A two-pole rotor turns at 3,000 rpm, with 20% overspeed. In each gap between its poles lie two coil sides that want to fly out. This part holds them in.

Take x across the gap from its middle, y outward from the shaft's axis:
- The coil sides slope from y 59 at x ±26 to y 47 at x ±44.5. A paper 0.3 thick covers them and the space between.
- Both pole shoes have lips whose edges are at x ±41.5. Under them, a slot 2.05 high over the paper runs out to x ±45. It is open at the core's ends.
- Core length 140; the rotor's radius is 69.3, and nothing may stand above it.
- Copper: 0.31 kg in each coil side, centred at y 43.
- The part must not carry magnetic flux from pole to pole.
- Up to 150 °C; 800 a year.

Each coil side pulls with 0.31 × 314² × 0.043 = 1.3 kN, so one retainer holds 2.6 kN plus its own pull. Steel would be strong enough but would short the field between the poles. Aluminium 6063-T6 is non-magnetic and light.

The load is the same all along the core, so the part is a constant section: extruded and sawn to 140 mm. It slides in from the end and needs no screws: glued to the paper, it can't creep out again.

The section is a bridge whose underside follows the paper. At each side a tongue 1.8 mm thick runs under the lip. An extrusion's walls vary by about 0.15 either way: a tongue of 2 could come out at 2.15, which won't enter a slot of 2.05. At 1.8 it leaves 0.1 to 0.4, which packing paper between tongue and lip takes up. The body between the lips is 82 wide. It is 6 mm thick in the middle, and its back is rounded toward the sides to a radius of 68.5, 0.8 below the rotor's surface. That leaves 3.7 mm over the edge of the slope, the body's thinnest place. I estimate 60 MPa in bending at 3,000 rpm and 86 at overspeed, still to be tested. The tongues come to about as much: with the retainer's own 1 kN each lip holds 1.8 kN, or 16 N per millimetre of length square to the slope. That acts some 2 mm from the tongue's root, and 6 × 16 × 2 / 1.8² = 59 MPa.

The part in build123d (millimetres):

```python
"""Coil retainer."""

import math
from build123d import *

ADD = Mode.ADD
COMMON = Mode.INTERSECT
CORE_Z = (110, 250)
LINER = 0.3
POLE_W = 64
COIL_SPAN = (26, 45)
COIL_BUILD = (27, 15)
POLE_WRAP = 0.5
RETAINER_T = 1.8  # of the tongues: an extruded wall varies by 0.15 either way, and the slot is 2.05 high
RETAINER_BACK, RETAINER_D, POLE_LIP = 6, 137, 3  # thickness between its tongues; it bends to 60 MPa at 3000 rpm


def rounded_wire(points, radii, closed):
    """Straight runs through the points, with an arc of the given radius at each."""
    points, turns = [Vector(p) for p in points], []
    for k, (p, r) in enumerate(zip(points, radii)):
        if r:
            a, b = (points[k - 1] - p).normalized(), (points[(k + 1) % len(points)] - p).normalized()
            half = math.radians(a.get_angle(b)) / 2
            turns.append((p + a * (r / math.tan(half)), p + (a + b).normalized() * (r / math.sin(half) - r), p + b * (r / math.tan(half))))
        else:
            turns.append((p,))
    edges = []
    for turn, following in zip(turns, turns[1:] + turns[:closed]):
        if len(turn) == 3:
            edges.append(Edge.make_three_point_arc(*turn))
        if (following[0] - turn[-1]).length > 1e-6:
            edges.append(Edge.make_line(turn[-1], following[0]))
    return Wire(edges)


def outline(*points):
    """A face through corners (u, v) or (u, v, radius)."""
    return Face(rounded_wire([p[:2] for p in points], [p[2] if len(p) > 2 else 0 for p in points], True))


def prism(axis, span, *faces, mode=ADD):
    """Extrudes a sketch over a span of an axis. The sketch's u and v are y, z for X; x, z for Y; x, y for Z."""
    low, high = sorted(span)
    plane = {"X": Plane.YZ.offset(low), "Y": Plane.XZ.offset(-high), "Z": Plane.XY.offset(low)}[axis]
    with BuildSketch(plane) as sketch:
        add(faces)
    extrude(sketch.sketch, amount=high - low, dir=plane.z_dir, mode=mode)


def coil_flanks(lift=0):
    """Across the gap between the poles, over the sloping sides of both field coils."""
    half = [(x, POLE_W / 2 + build + lift) for x, build in zip((COIL_SPAN[0], COIL_SPAN[1] - POLE_WRAP), COIL_BUILD)]
    return half[::-1] + [(-x, y) for x, y in half]


def over_flank(x, lift):
    """The point at x that stands so far off the sloping side of a field coil."""
    (outer, low), (inner, top) = coil_flanks()[:2]
    slope = (top - low) / (outer - inner)
    return x, low + (outer - x) * slope + lift * math.hypot(1, slope)


def retainer_section():
    """A bridge over both coil sides, with a tongue under the lip of each pole shoe."""
    (outer, low), (inner, top) = coil_flanks()[:2]
    tip, shoulder, back = outer - 0.1, outer - POLE_LIP - 0.5, top + LINER + RETAINER_BACK
    knee = (inner + LINER * math.tan(math.atan2(top - low, outer - inner) / 2), top + LINER)
    half = [knee, over_flank(tip, LINER), over_flank(tip, LINER + RETAINER_T), (*over_flank(shoulder, LINER + RETAINER_T), 0.5), (shoulder, back)]
    with BuildSketch(mode=Mode.PRIVATE) as section:
        add(outline(*half, *[(-x, *rest) for x, *rest in half[::-1]]))
        Circle(RETAINER_D / 2, mode=COMMON)
    return section.face()


section = retainer_section()
with BuildPart() as retainer:
    prism("Z", CORE_Z, section)

result = retainer.part
```
